All the electronics of a washing robot are wired on the bench and then lowered into its sealed bay as one unit, 200 times a year. This part carries them. Datum: x from the centre plane, y backward, both in mm.

1. It stands on six M4 standoffs at x ±155, y 145, 300 and 475, 8.5 mm above the bay's floor.
2. M4 fixings, tightened from above with no access below:
 - three motor drivers at x −100, 0, 100, y 144 and 276, bodies 76 × 118;
 - a control box, 170 × 130, at x −143 and 7, y 337 and 447;
 - three small units at x 57 and 133, y 325 and 455, and x 72 and 148, y 400.
3. One M5 cable post at (50, 150), screwed from below before fitting.
4. Load: about 1.4 kg, plus cables.
5. Room: x ±170, y 118 to 540. Some condensation.

Six supports carry 1.4 kg, so strength asks little, and a flat sheet without folds is enough. It is 2 mm thick, so that pressed-in M4 nuts hold. These nuts answer the main demand: every unit is screwed down from above, and nobody has to hold anything underneath.

The sheet measures 330 × 350 mm, from y 135 to 485. That puts the outermost standoffs 10 mm inside its edges and keeps it within the room on all sides.

Under the control box and the three drivers the sheet is cut away, in windows of 125 × 105 and 56 × 100 mm. They save weight and leave a border under each unit for its feet.

Laser cutting places all 23 holes in one step, with 4.5 mm clearance at the standoffs. 5052 sheet, anodised, stands the damp without paint.

The part in OpenSCAD (millimetres):

```openscad
// Gear tray. x and y are the brief's; z points up from the glass under the robot, with the bay's floor at 26.5 and the sheet's underside at 35.

$fn = 96;

SIDES = [1, -1];  // left, right
CLEAR_4 = 4.5;  // clearance holes
CLEAR_5 = 5.5;
CLINCH_4 = 5.4;  // clinch nut's hole
SHEET = 2;
TUB_Z0 = 25;
TRAY_X = 165;
TRAY_Y0 = 135;
TRAY_Y1 = 485;
STANDOFF_H = 10;
TRAY_Z = TUB_Z0 + STANDOFF_H + SHEET;
TRAY_SCREWS = [for (s = SIDES, y = [TRAY_Y0 + 10, 300, TRAY_Y1 - 10]) [s * (TRAY_X - 10), y]];
DRIVER_X = [100, -100, 0];  // left, right, brush
DRIVER_Y = 210;
DRIVER = [76, 118];
DRIVER_SCREWS = 132;
BOX_AT = [-68, 392];
BOX = [170, 130];
BOX_SCREWS = [150, 110];
BLOCK_AT = [95, 325];
CONTACTOR_AT = [110, 400];
FUSE_AT = [95, 455];
UNIT_SCREWS = 76;
LOOM_POST = [50, 150];

// The M4 screws that hold drivers, box, block, contactor and fuse holder on the gear tray.
unit_screws = [
    for (x = DRIVER_X, k = SIDES) [x, DRIVER_Y + k * DRIVER_SCREWS / 2],
    for (p = [BLOCK_AT, CONTACTOR_AT, FUSE_AT], k = SIDES) [p.x + k * UNIT_SCREWS / 2, p.y],
    for (i = SIDES, k = SIDES) BOX_AT + [i * BOX_SCREWS.x, k * BOX_SCREWS.y] / 2
];

module rounded_rectangle(size, r) {
    offset(r = r)
        square([size.x - 2 * r, size.y - 2 * r], center = true);
}

module holes(d, points) {
    for (p = points)
        translate(p)
            circle(d = d);
}

module tray() {
    translate([0, 0, TRAY_Z - SHEET])
        linear_extrude(SHEET)
            difference() {
                translate([0, (TRAY_Y0 + TRAY_Y1) / 2])
                    rounded_rectangle([2 * TRAY_X, TRAY_Y1 - TRAY_Y0], 8);
                translate(BOX_AT)
                    rounded_rectangle(BOX - [45, 25], 12);
                for (x = DRIVER_X)
                    translate([x, DRIVER_Y])
                        rounded_rectangle(DRIVER - [20, 18], 12);
                holes(CLEAR_4, TRAY_SCREWS);
                holes(CLEAR_5, [LOOM_POST]);
                holes(CLINCH_4, unit_screws);
            }
}

tray();
```
